This forearm of a subsea manipulator is also the housing for its valves. Elbow and wrist axes are 483 mm apart; the actuators' flat feet lie 70 mm from the elbow's axis and 62 from the wrist's. Each foot has four M10 threads at (±26, ±14), two 8 mm pegs at (−14, 26) and (14, −26), mirrored in height at the wrist, an O-ring 76 mm across, eight oil ports in an upright line at a pitch of 8.5, and a lead 13.5 mm beside it. Inside go a valve block of 299 by 70 by 34 mm, with eight face ports at each end, and a circuit board of 120 by 60. The block's ports have the same pitch, in rows 287 mm apart; 10 mm inside each row stand three M5 screws, 21 mm apart, and the block's lead enters its base 4.5 mm from the middle toward the wrist and 20 below. Four M3 screws, 110 by 50 apart, hold the board. Folded, the forearm lies between plates 106 mm apart. It is filled with oil just above sea pressure, feeds the actuators at 207 bar, and bends under 1,600 N m. Twelve a year.

An H section answers both jobs: walls to carry the bending, and a web between two chambers, one for the valves and one for the board. The walls are 12 thick, the web 8 and the ends 15. In a section 96 high and 84 wide, 1,600 N m make about 21 N/mm², so sealing faces and room set the sizes. The 84 leaves 11 mm on each side for gasket, cover and screw heads.

The web replaces the pipes. Eight 3.5 mm ways run into it from each end and meet cross holes under the valve block's ports. Beside each way 2.25 mm of titanium remain. That is a thick wall for so small a bore, and the stress peaks at the bore: 20.7 × (4² + 1.75²)/(4² − 1.75²) = 30.5 N/mm², little for a metal that yields at about 830.

A window of 98 by 62 in the web gives the board's underside room. Sixteen M5 threads on each side hold the covers, and an M12 port on top fills it. The port opens into the valves' chamber; the board's chamber reaches 5 mm above the window and would keep some 60 ml of air there, so the forearm must be filled under vacuum.

Titanium grade 5 needs no coating that could flake into the valves. It is milled from both sides of one block, and its ends are drilled in a jig.

CAD program (build123d, mm):

```python
"""Titan forearm."""

import math
from collections import namedtuple
from build123d import *

BOARD_HOLES = [(x, y) for x in (-55, 55) for y in (-25, 25)]
FOOT = 15
FOOT_SCREWS = [(y, z) for y in (-26, 26) for z in (-14, 14)]
FOOT_PEGS = [(-14, 26), (14, -26)]
PEG = 8
OIL_WAY = 3.5
CROSS_WAY = 3.1
WIRE_WAY = 15
WIRE_AT = (-13.5, 0)
FOOT_PORTS = [(0, 8.5 * (k - 3.5)) for k in range(8)]  # across and up, in the foot of each actuator
Vane = namedtuple("Vane", "d width foot hub pcd turn")
ELBOW_VANE, WRIST_VANE = Vane(124, 104, 70, 90, 66, 154), Vane(100, 88, 62, 76, 54, 0)
TITAN_FORE = 483
FOREARM_X = (ELBOW_VANE.foot, TITAN_FORE - WRIST_VANE.foot)
FOREARM_HIGH = 96
FOREARM_WIDE = 84
FOREARM_WALL = 12
FOREARM_MID, FOREARM_BLEED, OIL_REACH = sum(FOREARM_X) / 2, (110, 22), 32
FOREARM_SCREWS = [(x, z) for x in range(-150, 151, 50) for z in (-42, 42)] + [(-168, 0), (168, 0)]
FOREARM_BOARD, SERVO_WAY, SERVO_ROW = 175, (250, -20), FOREARM_X[1] - OIL_REACH - FOREARM_MID
SERVO_PORTS, SERVO_SCREWS = [(s * SERVO_ROW, z) for s in (-1, 1) for _, z in FOOT_PORTS], [(s * (SERVO_ROW - 10), z) for s in (-1, 1) for z in (-21, 0, 21)]
CLEAR = {3: 3.4, 4: 4.5, 5: 5.5, 6: 6.6, 8: 9, 10: 11, 12: 13.5, 16: 17.5}
CUT = Mode.SUBTRACT
SIDE, END = Plane.XZ, Plane.YZ  # SIDE faces starboard, END faces forward


def outline(*corners):
    """A face through corners (x, y), or (x, y, r) where the corner is rounded."""
    points, runs = [Vector(*c[:2]) for c in corners], []
    for k, (corner, here) in enumerate(zip(corners, points)):
        back, on = (points[k - 1] - here).normalized(), (points[(k + 1) % len(points)] - here).normalized()
        r, half = (*corner, 0)[2], math.radians(back.get_angle(on)) / 2
        runs.append([here + back * r / math.tan(half), here + (back + on).normalized() * (r / math.sin(half) - r), here + on * r / math.tan(half)] if r else [here])
    return closed(runs)


def closed(runs):
    """Corners and three-point arcs, joined by straight lines."""
    edges = []
    for run, after in zip(runs, runs[1:] + runs[:1]):
        if len(run) == 3:
            edges.append(Edge.make_three_point_arc(*run))
        if (run[-1] - after[0]).length > 1e-6:
            edges.append(Edge.make_line(run[-1], after[0]))
    face = Face(Wire(edges))
    return face if face.normal_at().Z > 0 else -face


def oblong(x0, x1, y0, y1, r=0):
    return outline((x0, y0, r), (x1, y0, r), (x1, y1, r), (x0, y1, r))


def centred(length, width, r=0):
    return oblong(-length / 2, length / 2, -width / 2, width / 2, r)


def shifted(spots, by):
    return [(x + by[0], y + by[1]) for x, y in spots]


def pad(faces, start, end, plane=Plane.XY, mode=Mode.ADD):
    """Extrudes a sketch, or several, from start to end along the plane's normal."""
    extrude([plane.offset(start) * f for f in (faces if isinstance(faces, list) else [faces])], amount=end - start, dir=plane.z_dir, mode=mode)


def pocket(faces, start, end, plane=Plane.XY):
    pad(faces, start, end, plane, CUT)


def boss(d, start, end, spots=((0, 0),), plane=Plane.XY, mode=Mode.ADD):
    with Locations(plane.offset((start + end) / 2)), Locations(*spots):
        Cylinder(d / 2, abs(end - start), mode=mode)


def holes(d, start, end, spots=((0, 0),), plane=Plane.XY):
    boss(d, start, end, spots, plane, CUT)


def end_taps(size, half, depth, spots, plane=SIDE):
    """Tapped holes in both of two opposite faces."""
    for s in (-1, 1):
        holes(size, s * half, s * (half - depth), spots, plane)


(x0, x1), half, high = FOREARM_X, FOREARM_WIDE / 2, FOREARM_HIGH / 2
with BuildPart() as forearm:
    pad(oblong(x0, x1, -high, high, 4), -half, half, SIDE)
    for s in (-1, 1):
        pocket(oblong(x0 + FOOT, x1 - FOOT, FOREARM_WALL - high, high - FOREARM_WALL, 11), s * 4, s * half, SIDE)
    pocket(Pos(FOREARM_BOARD, 0) * centred(98, 62, 11), -4, 4, SIDE)  # room under the board
    holes(CLEAR[12], -4, 4, [SERVO_WAY], SIDE)
    holes(3, -4, 4, shifted(BOARD_HOLES, (FOREARM_BOARD, 0)), SIDE)
    holes(5, -4, 4, shifted(SERVO_SCREWS, (FOREARM_MID, 0)), SIDE)
    end_taps(5, half, 12, shifted(FOREARM_SCREWS, (FOREARM_MID, 0)))
    for x in (x0, x1 - FOOT):
        holes(CLEAR[10], x, x + FOOT, FOOT_SCREWS, END)
        holes(WIRE_WAY, x, x + FOOT, [WIRE_AT], END)
    for x, way in ((x0, 1), (x1, -1)):  # oil ways run in the web from each actuator's foot to the servo block
        holes(OIL_WAY, x, x + way * (OIL_REACH + 2), FOOT_PORTS, END)
    holes(CROSS_WAY, -4, 0, shifted(SERVO_PORTS, (FOREARM_MID, 0)), SIDE)
    holes(PEG, x0, x0 + 2 * FOOT, FOOT_PEGS, END)
    holes(PEG, x1 - 2 * FOOT, x1, [(y, -z) for y, z in FOOT_PEGS], END)
    holes(12, high - FOREARM_WALL, high, [FOREARM_BLEED])  # ISO 9974 M12 port, to fill it under vacuum

result = forearm.part
```
